This body is the last tilting link of a robot's wrist. Datum: where the tilt axis (y) crosses the tool axis (x, forward).

- The tilt reducer's output seats at y = −90: 116 across, 30 mm pilot, eight M12 screws and two 8 mm pins equally spaced on an 88 circle. It gives 2,500 N m at peak.
- A support pin seats at y = 99: 34 mm pilot, four M6 on a 47 circle. It is hollow, and the tool motor's leads run out through it.
- The tool reducer's flange, 184 across, seats at x = 140 with eight M8 on a 167 circle. Its 150 mm body reaches back to x = 104 and runs in oil.
- Its motor seats at x = 78: 80 mm spigot with an O ring, four M8 on a 145 circle, 130 square, 260 long toward −x. A cover over its leads reaches out to y = 84.
- Gauges set both axes to zero through 10 mm holes: one on the support pin's side, in line with the fork's at x = 70, z = 25, and one underneath at x = 125, beside the tool flange's at x = 191.

Everything swings ±120° in a fork 204 wide inside. The tool side carries 125 kg at x = 367. Dust and splashes. 300 a year.

Four units meet here at right angles, so one ductile iron sand casting holds them all, and its seats are machined afterwards.

The front is a ring 198 mm across between x = 78 and 140. It is bored 150 mm for the reducer and 80 mm for the motor, on one axis. That leaves 3 mm on each side in the fork. Two ears reach back beside the motor. Screw plugs at top and bottom fill and drain the oil. Both open into the 80 mm bore, so with the tool axis level the oil below z = −40 stays in the reducer's bore, which reaches down to −75. Drain it with the tool flange turned straight up and both plugs out.

The motor's O ring goes into the 80 mm bore at x = 78. It stands 0.6 mm proud of the spigot, so a sharp edge would cut it, and a 0.6 mm chamfer like that at x = 102 would leave nothing to spare. The lead-in at x = 78 is therefore 1.5 mm long at 30° to the axis: it opens the bore by 0.87 mm on each side, and ends 1 mm before the ring's groove.

The driven ear is about 20 mm thick. Where it joins the ring it is 104 mm high and 19 thick, so 2,500 N m gives 2,500,000 / (19 × 104² / 6) = 73 MPa. Eight M12 screws at about 60 kN each hold 8 × 60 × 0.15 = 72 kN by friction, against 2,500 / 0.044 = 57 kN. The other ear only supports, and is 13 mm thick at its seat.

The part in build123d (millimetres):

```python
"""Tilt body."""

from collections import namedtuple
from dataclasses import dataclass
from functools import cache
from math import asin, cos, degrees, radians, sin
from build123d import *

STOCK = 3
LEAD_IN = 0.6
DRILL_POINT = 0.3
PITCH = {3: 0.5, 4: 0.7, 5: 0.8, 6: 1, 8: 1.25, 10: 1.5, 12: 1.75, 16: 2, 20: 2.5, 24: 3}
CLEARANCE = {3: 3.4, 4: 4.5, 5: 5.5, 6: 6.6, 8: 9, 10: 11, 12: 13.5, 16: 17.5, 20: 22, 24: 26}
SUNK_HEAD = 2.24
SYNC_D = 10  # with an axis at zero, its two calibration holes take one gauge
WAYS = {"+x": Vector(1, 0, 0), "-x": Vector(-1, 0, 0), "+y": Vector(0, 1, 0), "-y": Vector(0, -1, 0), "+z": Vector(0, 0, 1), "-z": Vector(0, 0, -1)}
PLANES = {"x": Plane.YZ, "y": Plane.XZ, "z": Plane.XY}
CUT = Mode.SUBTRACT


def on(way, x=0, y=0, z=0):
    """A place whose z axis points that way."""
    return Plane((x, y, z), x_dir=(0, 1, 0) if way[1] == "x" else (1, 0, 0), z_dir=WAYS[way]).location


def polar(r, angle, u=0, v=0):
    return u + r * cos(radians(angle)), v + r * sin(radians(angle))


def circle_of(count, d, first=0):
    return [polar(d / 2, first + 360 * k / count) for k in range(count)]


def mirrored(half):
    """The corners of one side, and those of the other side in return."""
    return [*half, *[(u, -v, *r) for u, v, *r in reversed(half) if v]]


@dataclass(frozen=True)
class Drilled:
    """A drilled hole; it may be reamed to d, tapped or countersunk."""
    at: Location  # its mouth; the hole goes toward -z
    d: float
    depth: float
    tap: float = 0
    tap_depth: float = 0
    pitch: float = 0
    reamed: bool = False
    sink: float = 0


def tapped(at, d, depth, pitch=0):
    pitch = pitch or PITCH[d]
    return Drilled(at, round(d - pitch + 0.01, 1), depth + 2.5 * pitch, d, depth, pitch)


def reamed(at, d, depth):
    return Drilled(at, d, depth, reamed=True, sink=d + 2 * LEAD_IN)


@dataclass(frozen=True)
class Screws:
    """A pattern of screws. at: the joint face, z toward the heads; grip: what lies under the heads."""
    at: Location
    points: list
    d: int
    grip: float
    length: int
    kind: str = "Screw"

    @property
    def places(self):
        return [self.at * Pos(u, v, self.grip) for u, v in self.points]

    @property
    def clear(self):
        return [Drilled(at, CLEARANCE[self.d], self.grip + 0.5, sink=round(SUNK_HEAD * self.d, 2) * (self.kind == "Sunk screw")) for at in self.places]

    @property
    def tapped(self):
        return [tapped(self.at * Pos(u, v), self.d, self.length - self.grip + 2 * PITCH[self.d]) for u, v in self.points]


@dataclass(frozen=True)
class Dowels:
    """Dowel pins across a joint face, half of each on either side."""
    at: Location
    points: list
    d: int
    length: int
    coiled: int = 0  # so many are coiled spring pins, which take up the scatter of the holes' distance

    @property
    def places(self):
        return [self.at * Pos(u, v, -self.length / 2) for u, v in self.points]

    @property
    def below(self):
        return [reamed(self.at * Pos(u, v), self.d, self.length / 2 + 2) for u, v in self.points]

    @property
    def above(self):
        return [reamed(self.at * Pos(u, v) * Rot(180, 0, 0), self.d, self.length / 2 + 2) for u, v in self.points]


@dataclass(frozen=True)
class Seat:
    """A machined face or bore of a casting: all that lies within depth above the level is cut away, inside a circle d or a box."""
    way: str
    level: float
    d: float = 0
    at: tuple = (0, 0)
    depth: float = STOCK + 1
    box: tuple = ()  # from, to, from, to, corner radius
    mouth: float = None  # a bore that fits has a lead-in at this level


OIL_WAY = 11
Reducer = namedtuple("Reducer", "carrier body flange flange_from flange_to length pilot")
EAR_Y = -90
OUTPUT_6_X = 176
REDUCER_5, REDUCER_5_AT = Reducer(116, 150, 186, 30, 48, 72, 30), on("-y", y=EAR_Y)
REDUCER_6 = Reducer(110, 150, 184, 18, 36, 72, 0)
CASE_6_X = OUTPUT_6_X - REDUCER_6.flange_to
CARRIER_5_POINTS = circle_of(10, 88)
CARRIER_5_SCREWS = Screws(REDUCER_5_AT, CARRIER_5_POINTS[1:5] + CARRIER_5_POINTS[6:], 12, 58, 75)
CARRIER_5_DOWELS = Dowels(REDUCER_5_AT, CARRIER_5_POINTS[::5], 8, 16, coiled=2)
CASE_6_SCREWS = Screws(on("+x", CASE_6_X), circle_of(8, 167, 22.5), 8, 18, 35)


@dataclass(frozen=True)
class Motor:
    """A servo motor; z = 0 is its mounting face and the body lies toward +z. Inside sizes"""
    size: str
    width: int
    notch: int
    flange: int
    housing: int
    lid: int
    spigot: int
    spigot_length: int
    circle: int
    screw: int
    tie: int
    tie_at: tuple
    stator: int
    rotor: int
    stack_length: int
    rotor_seat: int
    stub: int
    stub_length: int
    shank: int
    pin: int
    seal: tuple
    front_bearing: str
    rear_bearing: str
    wave_washer: tuple
    shield_z: int
    brake: int
    brake_length: int
    brake_seat: int

    @property
    def rear(self):
        return self.flange + self.housing

    @property
    def stack(self):
        start = self.flange + 25
        return start, start + self.stack_length

    @property
    def brake_z(self):
        return self.shield_z + BEARINGS[self.rear_bearing].width + 4

    @property
    def resolver_z(self):
        return self.brake_z + self.brake_length

    @property
    def wire_way(self):
        return self.stator / 2 - 6

    @property
    def sockets(self):
        return {use: on("+x", self.width / 2, y, self.shield_z - 16) for use, y in SOCKETS_Y.items()}

    @property
    def lead_holes(self):
        return {use: polar(self.wire_way, degrees(asin(y / self.wire_way))) for use, y in SOCKETS_Y.items()}

    @property
    def shield_bore(self):
        return BEARINGS[self.rear_bearing].outside - 6

    @property
    def shield_floor(self):
        return self.shield_z + BEARINGS[self.rear_bearing].width + WAVE_ROOM

    @property
    def cross_pin(self):
        return on("+y", 0, self.stub / 2, 10 - self.stub_length)

    @property
    def ties(self):
        u, v = self.tie_at
        return [(u, v), (u, -v), (-u, -v), (-u, v)]

    @property
    def flange_screws(self):
        return Screws(on("-z", z=self.flange), self.ties, self.tie, self.flange, self.flange + 2 * self.tie, "Sunk screw")

    @property
    def lid_screws(self):
        return Screws(on("+z", z=self.rear), self.ties, 5, self.lid, 16, "Sunk screw")

    @property
    def brake_screws(self):
        return Screws(on("+z", z=self.brake_z), circle_of(3, self.brake - 12, 60), 5, self.brake_length, self.brake_length + 8)

    @property
    def resolver_screws(self):
        return Screws(on("+z", z=self.resolver_z), circle_of(2, 46, 90), 3, 3, 8)

    @property
    def earth_screw(self):
        return Screws(on("+z", 0, self.wire_way, self.brake_z), [(0, 0)], 4, 0, 8)

    def mounting(self, at):
        return Screws(at, circle_of(4, self.circle, 45), self.screw, self.flange, 5 * round((self.flange + 1.5 * self.screw) / 5))


Bearing = namedtuple("Bearing", "bore outside width kind grams set_back", defaults=[0])  # set_back: of each face of a narrower outer ring
BEARINGS = {
    "6203": Bearing(17, 40, 12, "sealed ball", 65), "6205": Bearing(25, 52, 15, "sealed ball", 130), "6206": Bearing(30, 62, 16, "sealed ball", 200),
    "6208": Bearing(40, 80, 18, "sealed ball", 370), "6012": Bearing(60, 95, 18, "sealed ball", 420), "3204": Bearing(20, 47, 20.6, "double-row ball", 160),
    "NJ204": Bearing(20, 47, 14, "cylindrical roller", 110), "NJ1020": Bearing(100, 150, 24, "cylindrical roller", 1450),
    "32922": Bearing(110, 150, 25, "taper roller", 1250), "32928": Bearing(140, 190, 32, "taper roller", 2550), "22210": Bearing(50, 90, 28, "sealed spherical roller", 700),
    "GE50": Bearing(50, 75, 35, "sealed, PTFE-lined spherical plain", 550, 3.5)}  # ISO 12240-1
WaveWasher = namedtuple("WaveWasher", "outside bore t waves newtons")
WAVE_ROOM = 1.4
SMALL = Motor("Small", width=130, notch=28, flange=18, housing=237, lid=5, spigot=80, spigot_length=9, circle=145, screw=8, tie=6, tie_at=(56, 26),
              stator=100, rotor=58, stack_length=73, rotor_seat=32, stub=24, stub_length=28, shank=14, pin=5, seal=(24, 40, 7), front_bearing="6205", rear_bearing="6203",
              wave_washer=WaveWasher(39, 33, 0.5, 3, 100), shield_z=168, brake=76, brake_length=32, brake_seat=16)
SOCKETS_Y = {"power": 17, "signal": -17}
PLUG_THREAD, PLUG_PITCH, PLUG_LENGTH = 16, 1.5, 10
LEFT_Y = 130
MOTOR_6_X = 78
MOTOR_6_AT = on("-x", MOTOR_6_X)
TILT_D = 198
LEFT_EAR_Y = (86, 99)
TILT_PILOT = 34
TILT_PIN_SCREWS = Screws(on("+y", y=LEFT_EAR_Y[1]), circle_of(4, 47, 45), 6, 35, 45)
SYNC_5 = on("+y", 70, LEFT_Y, 25)
TILT_PLUGS = [on(way, 94, 0, side * TILT_D / 2) for way, side in (("+z", 1), ("-z", -1))]  # filler and drain of axis 6


def outline(corners):
    """A polygon; a corner's third number rounds it."""
    area = sum(a[0] * b[1] - b[0] * a[1] for a, b in zip(corners, [*corners[1:], corners[0]]))
    with BuildSketch() as sketch:
        Polygon(*[c[:2] for c in (corners if area > 0 else corners[::-1])], align=None)
        for u, v, *radius in corners:
            if radius:
                fillet(sketch.vertices().sort_by_distance((u, v, 0))[0], radius[0])
    return sketch.sketch


def rect(u0, u1, v0, v1, radius=0):
    return outline([(u, v, *[radius] * bool(radius)) for u, v in ((u0, v0), (u1, v0), (u1, v1), (u0, v1))])


def oblong(width, height, radius=0, at=(0, 0)):
    return rect(at[0] - width / 2, at[0] + width / 2, at[1] - height / 2, at[1] + height / 2, radius)


def discs(d, *points):
    with BuildSketch() as sketch:
        with Locations(*(points or [(0, 0)])):
            Circle(d / 2)
    return sketch.sketch


def laid(sketch, axis, level):
    """The sketch on the plane across that axis: it reads (y, z) across x, (x, z) across y and (x, y) across z."""
    return Pos(WAYS["+" + axis] * level) * (PLANES[axis] * sketch)


def pad(sketch, axis, start, end, mode=Mode.ADD, edge=0):
    """Extrudes the sketch from start to end; edge rounds the rim at the end."""
    way = WAYS["+" + axis] * (1 if end > start else -1)
    solid = extrude(laid(sketch, axis, start), abs(end - start), dir=way, mode=Mode.PRIVATE if edge else mode)
    if edge:
        solid = Part([s.fillet(edge, s.faces().sort_by(Axis((0, 0, 0), way))[-1].edges()) for s in solid.solids()])
        if mode != Mode.PRIVATE:
            add(solid, mode=mode)
    return solid


def spun(profile, axis="z", at=(0, 0), mode=Mode.ADD):
    """Revolves a profile of (radius, place along the axis) about the axis through at."""
    plane, way = PLANES[axis], WAYS["+" + axis]
    origin = plane.from_local_coords(at)
    return revolve(Plane(origin, x_dir=plane.x_dir, z_dir=plane.x_dir.cross(way)) * outline(profile), Axis(origin, way), mode=mode)


@cache
def hole_shape(d, depth, tap, tap_depth, sink):
    mouth = max(d, tap) / 2
    wall = [(sink / 2, 0), (mouth, mouth - sink / 2)] if sink else [(mouth, 0)]
    thread = [(mouth, -tap_depth), (d / 2, -tap_depth)] if tap else []
    corners = [(0, 0), *wall, *thread, (d / 2, -depth), (0, -depth - DRILL_POINT * d)]
    return Solid.revolve(Face(Wire.make_polygon([(r, 0, z) for r, z in corners])), 360, Axis.Z)


def drill(holes):
    add([h.at * hole_shape(h.d, h.depth, h.tap, h.tap_depth, h.sink) for h in holes], mode=CUT)


def machine(seats):
    for s in seats:
        axis, sign = s.way[1], 1 if s.way[0] == "+" else -1
        top, r = s.level + sign * s.depth, s.d / 2
        if s.mouth is None:
            pad(rect(*s.box) if s.box else discs(s.d, s.at), axis, s.level, top, CUT)
        else:
            spun([(0, s.level), (r, s.level), (r, s.mouth - sign * LEAD_IN), (r + LEAD_IN, s.mouth), (0, s.mouth)], axis, s.at, CUT)


def bored(way, mouth, d, depth, at=(0, 0)):
    """A bore that fits, from a machined face."""
    return Seat(way, mouth - depth * (1 if way[0] == "+" else -1), d, at, depth, mouth=mouth)


def plug_holes(places, depth=22):
    return [tapped(at, PLUG_THREAD, depth, PLUG_PITCH) for at in places]


def oil_ways(places, depth):
    """Plug holes that are drilled on to the oil."""
    return [*plug_holes(places, PLUG_LENGTH + 2), *[Drilled(at, OIL_WAY, depth) for at in places]]


TILT_BODY_SEATS = [Seat("+x", CASE_6_X, TILT_D + 4), bored("+x", CASE_6_X, REDUCER_6.body, 38), bored("+x", CASE_6_X - 38, SMALL.spigot, 27),
                   Seat("-y", EAR_Y, REDUCER_5.carrier + 12), Seat("+y", LEFT_EAR_Y[1], 84)]
MOTOR_6_SEAT = Seat("-x", MOTOR_6_X, box=(-59, 59, -68, 68, 2))
MOTOR_6_LEAD_IN = [(0, MOTOR_6_X), (SMALL.spigot / 2 + 0.87, MOTOR_6_X), (SMALL.spigot / 2, MOTOR_6_X + 1.5), (0, MOTOR_6_X + 1.5)]  # at 30 degrees to the axis, for the motor's O ring
TILT_BODY_HOLES = [*CASE_6_SCREWS.tapped, *SMALL.mounting(MOTOR_6_AT).tapped, *[tapped(h.at, h.tap, 25) for h in CARRIER_5_SCREWS.tapped], reamed(REDUCER_5_AT, REDUCER_5.pilot, 22),
                   *TILT_PIN_SCREWS.tapped, reamed(TILT_PIN_SCREWS.at, TILT_PILOT, 15), *CARRIER_5_DOWELS.below, *oil_ways(TILT_PLUGS, 62),
                   reamed(SYNC_5 * Pos(0, 0, LEFT_EAR_Y[1] - 1 - LEFT_Y), SYNC_D, 13), reamed(on("-z", 125, 0, -TILT_D / 2), SYNC_D, 8)]


def tilt_body_casting():
    ear = outline(mirrored([(MOTOR_6_X + 20, 50), (-62, 66, 56)]))
    with BuildPart() as p:
        pad(discs(TILT_D), "x", CASE_6_X + STOCK, MOTOR_6_X + 1, edge=4)
        pad(oblong(116, SMALL.width, 10), "x", MOTOR_6_X - STOCK, MOTOR_6_X + 1)
        pad(ear, "y", EAR_Y + 1, -70)
        pad(discs(REDUCER_5.carrier + 2), "y", EAR_Y - STOCK, EAR_Y + 1)
        pad(outline(mirrored([(MOTOR_6_X + 30, 44), (-44, 44, 42)])), "y", LEFT_EAR_Y[0], LEFT_EAR_Y[1] - 1)
        pad(discs(78), "y", LEFT_EAR_Y[1] - 1, LEFT_EAR_Y[1] + STOCK)
        pad(discs(REDUCER_6.body - 2 * STOCK), "x", CASE_6_X - 38, CASE_6_X + STOCK, CUT)
        pad(discs(SMALL.spigot - 10), "x", MOTOR_6_X - STOCK, CASE_6_X, CUT)
    return p.part


with BuildPart() as p:
    add(tilt_body_casting())
    machine([*TILT_BODY_SEATS, MOTOR_6_SEAT])
    spun(MOTOR_6_LEAD_IN, "x", mode=CUT)
    drill(TILT_BODY_HOLES)

result = p.part
```
